Where a drone's landing leg meets its cross brace, two mirrored halves enclose both tubes. This is one half.

Take the crossing of the two tube axes as datum. The leg is 22 mm in diameter and runs through; the brace is 18 mm and meets it at 72.5° in the same plane. The brace's end stops 18 mm short of the datum. Both tubes are cross-drilled at right angles to that plane: the leg with 4.8 mm at the datum, the brace with 4.5 mm at 36 mm along its axis. The halves must not touch before they grip the tubes.

In a hard landing the legs try to spread and pull on the brace with about 260 N. Mud, sun and spray are normal, and the tubes' paint should survive. 80,000 of this half are needed a year.

A moulded half in glass-filled nylon forms both tube seats at once, needs no machining and is kinder to paint than metal.

The seats are 22.05 and 18.05 mm across, with 3 mm walls. The half stops 0.5 mm short of the tubes' common plane, so a 1 mm slit remains and the bolts squeeze the tubes rather than the parting faces. It holds 44 mm of the leg and reaches 48 mm along the brace, which gives 30 mm of grip beyond the brace's end.

M4 bolts go through both tubes at the drilled holes. The 260 N pull therefore passes through bolts in double shear, at about 260 / (2 × 8.8) = 15 MPa, and does not depend on friction.

Both bolt bosses end 14.5 mm from the middle plane, although the tubes differ in size, so one bolt length serves both. The bolt holes are moulded with draft.

CAD program (build123d, mm):

```python
"""Brace clamp A. One of two shells that the cross bolts draw round leg and brace."""

import math
from build123d import *

SPLAY = 17.5
LEG_D = 22
BRACE_D = 18
TEE_L = 48
TEE_BOLT = 36
TEE_WALL = 3
TEE_SLIT = 1
CLEAR = {3: 3.4, 4: 4.5, 5: 5.5, 8: 8.4}


def tan(angle):
    return math.tan(math.radians(angle))


def polar(r, angle):
    return r * math.cos(math.radians(angle)), r * math.sin(math.radians(angle))


def outline(points, radius=0):
    """A face through the points; a third number is that corner's own radius."""
    turn = sum(a[0] * b[1] - a[1] * b[0] for a, b in zip(points, points[1:] + points[:1]))
    with BuildSketch() as sketch:
        Polygon(*[p[:2] for p in (points if turn > 0 else points[::-1])], align=None)
        for x, y, *own in points:
            if r := (own[0] if own else radius):
                fillet(sketch.vertices().sort_by_distance((x, y, 0))[0], r)
    return sketch.sketch.face()


def oblong(x0, x1, y0, y1, radius=0):
    return outline([(x0, y0), (x1, y0), (x1, y1), (x0, y1)], radius)


def drafted(face, z0, z1, angle=0, on=Plane.XY):
    """The face at z0, drawn to z1 and narrowing by the draft angle."""
    way = Vector(0, 0, abs(z1 - z0))
    solid = Solid.extrude_taper(face, way, angle) if angle else Solid.extrude(face, way)
    return on.location * Pos(0, 0, z0) * (solid if z1 > z0 else solid.mirror(Plane.XY))


def slab(length, width, z0, z1, radius=0, angle=0, at=(0, 0)):
    return Pos(*at) * drafted(oblong(-length / 2, length / 2, -width / 2, width / 2, radius), z0, z1, angle)


def rod(d, a, b, angle=0):
    """A round bar of diameter d at a, narrowing toward b by the draft angle."""
    run = Vector(b) - Vector(a)
    plane = Plane(a, z_dir=run)
    return Solid.make_cone(d / 2, d / 2 - run.length * tan(angle), run.length, plane) if angle else Solid.make_cylinder(d / 2, run.length, plane)


def peg(d, z0, z1, angle=0, at=(0, 0)):
    return rod(d, (*at, z0), (*at, z1), angle)


TEE_FACE = LEG_D / 2 + TEE_WALL + 0.5
TEE_LEG = Vector(*polar(1, 90 - SPLAY))


def tee_cores():
    return [rod(LEG_D + 0.05, TEE_LEG * -30, TEE_LEG * 30), rod(BRACE_D + 0.05, (0, 0, 0), (TEE_L + 8, 0, 0))]


with BuildPart() as leg:
    add(rod(LEG_D + 2 * TEE_WALL, TEE_LEG * -23, TEE_LEG * 23))
    add(Rot(Z=90 - SPLAY) * slab(44, 40, 0, TEE_FACE, angle=1.5), mode=Mode.INTERSECT)
with BuildPart() as shell:
    add(rod(BRACE_D + 2 * TEE_WALL, (0, 0, 0), (TEE_L + 1, 0, 0)))
    add(slab(2 * TEE_L, 40, 0, TEE_FACE, angle=1.5), mode=Mode.INTERSECT)
    add([leg.part] + [peg(10, 0, TEE_FACE, 2, (x, 0)) for x in (0, TEE_BOLT)])
    add(tee_cores() + [peg(CLEAR[4], 0, TEE_FACE, -0.6, (x, 0)) for x in (0, TEE_BOLT)], mode=Mode.SUBTRACT)
    split(bisect_by=Plane.XY.offset(TEE_SLIT / 2))

result = shell.part
```
